This lid closes a walking toy's gear case and carries one end of the crank and of both gear shafts. Origin: crank axis on the joint plane; positions (y, z), depths outward.

- Crank journal 6 mm at (0, 0), depth 2.5 to 4.7.
- Fixed 2 mm gear shafts: (0, 16.1), ending at 6.5; (−2.2, 30.1), ending at 9.5. Their distance scatters slightly.
- Wheel on the first shaft: radius 12.3, depth 0.4 to 2.4.
- Wheel on the second shaft: radius 11.6, depth 5.4 to 7.4.
- Motor's pinion: radius 3.1, depth 4.9 to 8.7.
- Motor at (3.1, 42.7): can 20.1 mm, 15.1 over flats, front at 3.0; shaft to 12.0.
- Steel rods 4 mm at (−11.5, −18.5) and (3.5, −18.5), passing outward, each with a 5 mm collar that ends at the joint. The second takes 153 N at depth 23.9.
- Case rim, 1.5 mm thick: y −15.9 to 16.1, narrowing in front to 8.5 below z −15.5 and to 12 at the top; z −23.1 to 52.5.
- Case screws, 2.3 mm, at (−4, −18.5), (11.7, 27.1), (−11.5, 44). At each, the case has a recess 3.1 mm deep for a 4.6 mm boss.
- Torso post: face at y −12, z 12.1, depth 9.2.
- Rockers sweep from depth 4.7, up to z 9, or 8.3 behind y −9.5. A loudspeaker's magnet, 13.5 mm across at (−3.5, 22.5), begins at 11.4, and the rest of it at 12.5.
- 100,000 a year.

The lid is mostly a set of bearings in one plate, so all are formed in one ABS moulding that parts at the joint. The journal runs in a 6.2 mm hole. The first gear shaft has a round 2.05 mm seat. The second has a slot, 2.05 by 2.4 mm, that points at the first and takes up the scatter of their distance without bending either pin.

The wall is 1.5 mm and the outer face lies 4.5 mm from the joint, 0.2 mm short of the rockers. Round the upper gear and the motor's pinion a bay with a 1.4 mm wall bulges out to about 10.5 mm, short of the loudspeaker.

The foot is filled solid round both rods, because 153 N acts on one of them 19.4 mm outside the lid. That gives each rod a seat through the full 4.5 mm.

A pocket fits over the motor's upper half, 0.05 mm clear of the upper flat, and stops the can from turning; the lower flat lies free. Three bosses take the screws, and a slotted ear reaches the torso's post.

The part in CadQuery (millimetres):

```python
"""Gear case lid, in the toy's frame: x runs outward, the joint is at x = 3.1 and the crank axis at y = 3.5, z = 106.5.

Gears are counted from the motor: the first turns on the upper shaft, the second on the lower, next to the crank.
"""

import math
import cadquery as cq

DRAFT = 1.0
RIB_DRAFT = 0.75
CORNER_R = 0.75  # inside corners between walls
PLAY = 0.2  # between mouldings, and in their running fits
LEAD_IN = 0.4
PILOT_D = 1.8
PILOT_DEPTH = 5.6
BOSS_D = 4.6
SPIGOT = 1
HIP_Y = -8
HIP_Z = 88
LINK_OFFSET = 15
ROD_D = 4
STAGES = [(10, 45, 0.35, 0.5, 0.05), (9, 48, 0.45, 0.5, 0.05), (9, 45, 0.45, 0.6, 0.1)]  # pinion, wheel, profile shift, module, centres drawn in by
CENTRES = [module * (pinion + wheel) / 2 - drawn_in for pinion, wheel, _, module, drawn_in in STAGES]
CRANK = (3.5, 106.5)
JOURNAL_D = 6
TRAIN_ANGLES = (90, 99, 67)  # crank to second gear, to first gear, to motor
PIN_D, PIN_L = 2, 16  # gear shafts
PIN_SEAT_D, PIN_SLOT_L = 2.05, 2.4  # in the lid: a hole for the second gear's shaft, and for the first's a slot that points at it
CASE_Z = (83.4, 159)
CASE = [(-12.4, CASE_Z[0], 4.6), (11.8, CASE_Z[0], 4.6), (12, 91, 2), (19.6, 98, 4), (19.6, 152, 3), (15.5, CASE_Z[1], 2), (-12.4, CASE_Z[1], 1.5)]
CASE_HALF, CASE_WALL, CASE_SPLIT, CASE_SEAT, GEAR_BAY_X = 7.6, 1.5, 3.1, 1, 12.2
CASE_INNER = CASE_HALF - CASE_WALL
CASE_SCREWS = [(HIP_Y + LINK_OFFSET / 2, HIP_Z), (15.2, 133.6), (-8, 150.5)]
ROD_BOSS_D = 8.2
EAR_SCREW, EAR_Y = (12.3, 118.6), (-8.5, -6)  # x, z of the screws that hold the gearbox
SECOND_X = (-0.3, 3.5, 5.5)
FIRST_X = (3.2, 8.5, 10.5)
MOTOR_D = 20.1
MOTOR_FLATS = 15.1


def sin(degrees):
    return math.sin(math.radians(degrees))


def cos(degrees):
    return math.cos(math.radians(degrees))


def tan(degrees):
    return math.tan(math.radians(degrees))


def polar(centre, radius, degrees):
    return centre[0] + radius * cos(degrees), centre[1] + radius * sin(degrees)


HIP, LEVEL_ROD = (HIP_Y, HIP_Z), (HIP_Y + LINK_OFFSET, HIP_Z)
SECOND = polar(CRANK, CENTRES[2], TRAIN_ANGLES[0])
FIRST = polar(SECOND, CENTRES[1], TRAIN_ANGLES[1])
MOTOR = polar(FIRST, CENTRES[0], TRAIN_ANGLES[2])


def on_x(h, a, b):
    return cq.Vector(h, a, b)


def on_y(h, a, b):
    return cq.Vector(a, h, b)


def rect(a0, a1, b0, b1, blend=0):
    return [(a0, b0, blend), (a1, b0, blend), (a1, b1, blend), (a0, b1, blend)]


def both(half):
    """A half outline and its mirror image."""
    return [*half, *((-a, *rest) for a, *rest in half[::-1])]


def normals(points):
    pairs = list(zip(points, [*points[1:], points[0]]))
    turn = math.copysign(1, sum(p[0] * q[1] - q[0] * p[1] for p, q in pairs))
    return [cq.Vector(p[1] - q[1], q[0] - p[0], 0).normalized() * turn for p, q in pairs], turn


def inset(points, gap):
    """The outline moved inward by a gap."""
    inward, turn = normals(points)
    out = []
    for k, (a, b, *blend) in enumerate(points):
        m, n = inward[k - 1], inward[k]
        cross = m.cross(n).z
        move = (m + n) * (gap / (1 + m.dot(n)))
        out.append((a + move.x, b + move.y, *(r and max(r - gap * cross * turn / (1 + m.dot(n)), 0.2) for r in blend)))
    return out


def outline(points, h, on):
    spots, blends = [on(h, *p[:2]) for p in points], [p[2] if len(p) > 2 else 0 for p in points]

    def toward(k, j):
        way = spots[j] - spots[k]
        return spots[k] + way.normalized() * (blends[k] * min(1, 0.94 * way.Length / max(blends[k] + blends[j], 0.01)))

    edges = []
    for k in range(len(points)):
        ahead = (k + 1) % len(points)
        if blends[k]:
            edges.append(cq.Edge.makeBezier([toward(k, k - 1), spots[k], toward(k, ahead)]))
        edges.append(cq.Edge.makeLine(toward(k, ahead), toward(ahead, k)))
    return cq.Wire.assembleEdges(edges)


def pad(points, root, tip, on=on_x, draft=DRAFT):
    """An outline drawn from root to tip, narrowing by the draft (widening, if that is negative)."""
    if draft:
        ends = [outline(points, root, on), outline(inset(points, abs(tip - root) * tan(draft)), tip, on)]
        solid = cq.Solid.makeLoft(ends, True)
    else:
        solid = cq.Solid.extrudeLinear(outline(points, root, on), [], on(tip - root, 0, 0))
    return cq.Workplane(obj=solid)


def rounded_tip(block, radius=CORNER_R):
    """As a room, it leaves no sharp corner between floor and wall."""
    return block.faces(">X").edges().fillet(radius)


def post(d, at, root, tip, draft=0):
    """A round pad."""
    place, length = cq.Plane(on_x(root, *at), (0, -0.6, 0.8), (1, 0, 0)), tip - root
    if draft:
        solid = cq.Solid.makeCone(d / 2, d / 2 - length * tan(draft), length)
    else:
        solid = cq.Solid.makeCylinder(d / 2, length)
    return cq.Workplane(obj=solid.moved(cq.Location(place)))


def turned(profile, at, mouth, way):
    """A profile of (radius, height) revolved about an axis along x; heights run from the mouth, in the direction of way."""
    plane = cq.Plane(on_x(mouth, *at), (0, -0.6, 0.8), (0, 0.8 * way, 0.6 * way))
    return cq.Workplane(plane).polyline(profile).close().revolve(360, (0, 0, 0), (0, 1, 0))


def bore(d, at, mouth, end, draft=0, lead=LEAD_IN, before=0.3):
    """A hole with a lead-in at its mouth; it is d across at its end, and wider toward the mouth by the draft."""
    depth = abs(end - mouth)
    r = d / 2 + depth * tan(draft)
    profile = [(0, -before), (r + lead, -before), (r + lead, 0), (r, lead), (d / 2, depth), (0, depth)]
    return turned(profile, at, mouth, math.copysign(1, end - mouth))


def pilot(at, mouth, depth=PILOT_DEPTH + SPIGOT, d=PILOT_D):
    profile = [(0, -1), (d / 2 + 0.3, -1), (d / 2 + 0.3, 0), (d / 2 + 0.04, 0.3), (d / 2 + 0.04 - depth * tan(RIB_DRAFT), depth), (0, depth)]
    return turned(profile, at, mouth, 1)


def placed(points, a, b):
    return [(u + a, v + b, *rest) for u, v, *rest in points]


def motor_pocket(gap):
    y, z, corner = MOTOR_D / 2 + gap, MOTOR_FLATS / 2 + gap, 6.9 + gap * 0.4
    return placed(both([(corner, -z, 0), (y + 1.05, -3, 4), (y + 1.05, 3, 4), (corner, z, 0)]), *MOTOR)


def mounting_ear():
    x, z = EAR_SCREW
    ear = pad(rect(*EAR_Y, z - 3.3, z + 3.3), CASE_HALF - 0.5, x + 2.6, on_x, RIB_DRAFT)
    slot = pad([(x - 1.25, z - 1.25, 1.2), (x + 4, z - 1.4, 0), (x + 4, z + 1.4, 0), (x - 1.25, z + 1.25, 1.2)], EAR_Y[0] - 1, EAR_Y[1] + 1, on_y, 0)
    return ear.cut(slot)


def rod_bosses():
    """They fill the foot of the lid."""
    return [*(post(ROD_BOSS_D, at, CASE_SPLIT, 7, -RIB_DRAFT) for at in (HIP, LEVEL_ROD)), pad(rect(-15, 15, 80, HIP_Z + 0.5), CASE_SPLIT, 7, on_x, -RIB_DRAFT)]


def rod_seats():
    """The rods slip in with 0.1 of play, and stop on their collars."""
    return [bore(ROD_D + 0.1, at, CASE_SPLIT, CASE_HALF + 0.1, 0.6, 0.3) for at in (HIP, LEVEL_ROD)]


def case_room():
    corners = [(y, z, max(blend, 2 * CORNER_R)) for y, z, blend in inset(CASE, CASE_WALL)]
    return rounded_tip(pad(corners, CASE_SPLIT, CASE_INNER, on_x, RIB_DRAFT))


def case_body(housing):
    """The lid's half of the case, with the housing that stands out of it blended in at its root."""
    half = pad(inset(CASE, -3), CASE_SPLIT, CASE_HALF, on_x, 0).union(housing)
    back = half.faces("|X").faces(">X[1]").val()
    half = half.newObject(back.innerWires()[0].Edges()).fillet(CORNER_R)
    return half.intersect(pad(CASE, CASE_SPLIT, 25, on_x, RIB_DRAFT))


FIRST_PIN_X, SECOND_PIN_X = GEAR_BAY_X + 0.4 - PIN_L, -CASE_INNER - 0.3


def gear_bay(wall):
    """The raised part of the lid over the first gear and the motor's pinion."""
    first, motor = (
        rounded_tip(post(2 * (r + wall), at, CASE_INNER - 0.5 + wall, GEAR_BAY_X + wall, RIB_DRAFT), CORNER_R + wall)
        for at, r in ((FIRST, 12.05), (MOTOR, 3.7))
    )
    return first.union(motor)


def make_gear_case_lid():
    room = case_room()
    motor_wall = pad(placed(rect(-12.5, 12.5, -1, 10), *MOTOR), CASE_SPLIT, CASE_INNER + 0.5, on_x, 0).intersect(pad(motor_pocket(1.5), 0, 9, on_x, 0))
    for block in (motor_wall, *rod_bosses(), post(3.8, SECOND, SECOND_X[2] + 0.15, CASE_INNER + 0.5)):
        room = room.cut(block)
    flats = [(CASE_SPLIT - 1, MOTOR_FLATS / 2 + 0.45), (CASE_SPLIT, MOTOR_FLATS / 2 + 0.45), (CASE_SPLIT + LEAD_IN, MOTOR_FLATS / 2 + 0.05), (9, MOTOR_FLATS / 2 + 0.05)]
    motor_seat = bore(MOTOR_D + 0.1, MOTOR, CASE_SPLIT, CASE_INNER).intersect(
        pad([(x, MOTOR[1] + up * z) for up in (1, -1) for x, z in flats[::up]], -15, 25, on_y, 0)
    )
    room = room.union(gear_bay(0)).union(motor_seat)
    room = room.cut(post(4.4, FIRST, FIRST_X[2] + 0.15, GEAR_BAY_X + 0.5))

    lid = (
        case_body(gear_bay(CASE_WALL - 0.1))
        .union(post(4.4, SECOND, CASE_INNER + 0.5, SECOND_PIN_X + PIN_L + 1.2, DRAFT))
        .union(mounting_ear())
        .cut(room)
    )
    for at in CASE_SCREWS:
        lid = lid.union(post(BOSS_D, at, CASE_SEAT - SPIGOT, CASE_INNER + 0.5, -RIB_DRAFT))
    holes = [
        bore(JOURNAL_D + PLAY, CRANK, CASE_HALF, 0, lead=0.3),
        *rod_seats(),
        post(PIN_D + 0.8, MOTOR, 9, 16),
        bore(PIN_SEAT_D, SECOND, SECOND_X[2] + 0.15, SECOND_PIN_X + PIN_L + 0.1),
        *(pilot(at, CASE_SEAT - SPIGOT) for at in CASE_SCREWS),
    ]
    for hole in holes:
        lid = lid.cut(hole)
    mouth = FIRST_X[2] + 0.15
    for lead, depth, taper in ((LEAD_IN, LEAD_IN, 45), (0, FIRST_PIN_X + PIN_L + 0.1 - mouth, 0)):  # the slot takes up the scatter of the shafts' distance
        lid = lid.cut(
            cq.Workplane("YZ", origin=(mouth, *FIRST))
            .slot2D(PIN_SLOT_L + 2 * lead, PIN_SEAT_D + 2 * lead, TRAIN_ANGLES[1])
            .extrude(depth, taper=taper)
        )
    return lid


result = make_gear_case_lid()
```
